Please design the top closure of a disposable air valve. It carries the filter and the air connection, and a swivelling label holder turns on it.

Heights are from the plane where its foot must stop: a support rim from 14.1 to 16.1 diameter.
- Housing: polypropylene, 16.4 bore, widening to 17.5 from 1.9 up to its rim at 2.5. The joint is permanent and gas-tight.
- Filter: a 14 x 0.2 disc on polypropylene fleece, sealed round its edge to the lid. No joining force may pass through it. Relief at 0.4 bar pushes it up with 4.5 N.
- Connection: female Luer lock, ISO 80369-7, with 6% taper, 4.3 mouth, at least 7.5 deep, 7.8 over the lugs.
- Label holder: a 1.2 plate with a 6.25 eye and two opposite notches, 3.3 wide and 8.1 across. It must clear the housing and stay on in use.

A 10 N side knock may hit the top. Yearly need: 20,000.

Polypropylene is chosen to weld to the housing and to the filter's fleece. The lid is moulded, with two slides under the lugs.

A 16.3 pilot, 0.6 high, centres it. Above that it is 16.7 across, and ultrasound melts the 0.3 of interference over 1.3 of height until the foot lands. The wider mouth of the housing leaves room for flash.

The filter sits in a 0.35 recess on a land 1 wide, so it stays 0.15 clear of the support. Six ribs above the disc catch it during relief.

The deck is 4.8 up, 2.3 above the housing's rim, so the label holder turns freely. A 6.2 neck fits its eye. The lugs, 3 wide, pass its notches in two positions, half a turn apart, and hold it in all others.

The Luer socket is 9.3 deep. The knock acts 7.8 above the deck: 78 N mm on a 20 mm³ section is about 4 MPa, which is low.

The model, in CadQuery:

```python
"""Valve lid."""

import cadquery as cq

DRAFT = 0.7  # degrees
RIM_Z = 32.2
SOCKET_D = 16.4
LEDGE_Z = 28.3
FILTER_D = 14
FILTER_LAND = 1
FILTER_RECESS = 0.35
SUPPORT_T = 1.4
FILTER_RIBS = 6
FILTER_RIB_W = 0.8
LID_Z = LEDGE_Z + SUPPORT_T  # the weld ends when the lid's foot lands on the support's rim, over the body's ledge
DECK_Z, DECK_D, LID_WALL = 34.5, 14.2, 1.5
LID_D = SOCKET_D + 0.3  # the shear weld melts this interference
LID_PILOT_D, LID_PILOT_H = SOCKET_D - 0.1, 0.6
LUER_Z, NECK_D, NECK_BLEND, LUG_H, LUG_RAMP = 42.3, 6.2, 0.3, 1.7, 15
LUER_MOUTH, LUER_TAPER, LUG_D, LUG_W = 4.3, 0.06, 7.8, 3  # female Luer lock, ISO 80369-7


def turned(outline):
    """Revolves an outline of (radius, height) points about Z; a third number rounds that corner."""
    points = [p[:2] for p in outline]
    section = cq.Sketch().polygon([*points, points[0]])
    for r, z, radius in (p for p in outline if len(p) == 3):
        section = section.reset().vertices(cq.selectors.NearestToPointSelector((r, z, 0))).fillet(radius)
    return cq.Workplane("XZ").placeSketch(section.reset()).revolve(360, (0, 0, 0), (0, 1, 0))


r, rim, deck, top = LID_D / 2, RIM_Z - LID_Z, DECK_Z - LID_Z, LUER_Z - LID_Z
under, pilot, recess, land, root = deck - LID_WALL, LID_PILOT_D / 2, FILTER_D / 2 + 0.15, FILTER_D / 2 - FILTER_LAND, NECK_D / 2 - 0.6

# Two Luer lock lugs, each with a ramp under its leading half
lug = (
    turned([(root, -LUG_H - 0.3), (LUG_D / 2, 0.4 - LUG_H), (LUG_D / 2, -0.5), (root, -0.1)])
    .intersect(turned([(0, -3.3), (LUG_D, 0.6), (0, 2)]).rotate((0, 0, 0), (1, 0, 0), LUG_RAMP))
    .intersect(cq.Workplane("XY").box(LUG_D, LUG_W, top, centered=(False, True, True)))
    .translate((0, 0, top))
)

# Land and recess for the filter, foot, pilot and weld skirt
skirt = [(land, FILTER_RECESS), (recess, FILTER_RECESS), (recess, 0), (pilot - 0.1, 0), (pilot, 0.1), (pilot, LID_PILOT_H), (r, LID_PILOT_H)]
# Cone, deck and neck with the Luer taper
lid = turned([*skirt, (r, rim), (DECK_D / 2, deck, 0.4), (NECK_D / 2, deck, NECK_BLEND), (NECK_D / 2, top - 0.15), (NECK_D / 2 - 0.15, top),
              (LUER_MOUTH / 2, top), ((LUER_MOUTH - LUER_TAPER * (top - under)) / 2, under), (land - 0.1, under, 0.5)])

# Ribs back the filter when the valve relieves
rib_l = land + 0.2 - root
ribs = (
    cq.Workplane(cq.Plane(origin=(0, 0, under), xDir=(1, 0, 0), normal=(0, 0, -1)))
    .polarArray(root + rib_l / 2, 0, 360, FILTER_RIBS)
    .rect(rib_l, FILTER_RIB_W)
    .extrude(under - FILTER_RECESS - 0.1, taper=DRAFT)
)

result = lid.union(lug).union(lug.rotate((0, 0, 0), (0, 0, 1), 180)).union(ribs)
```
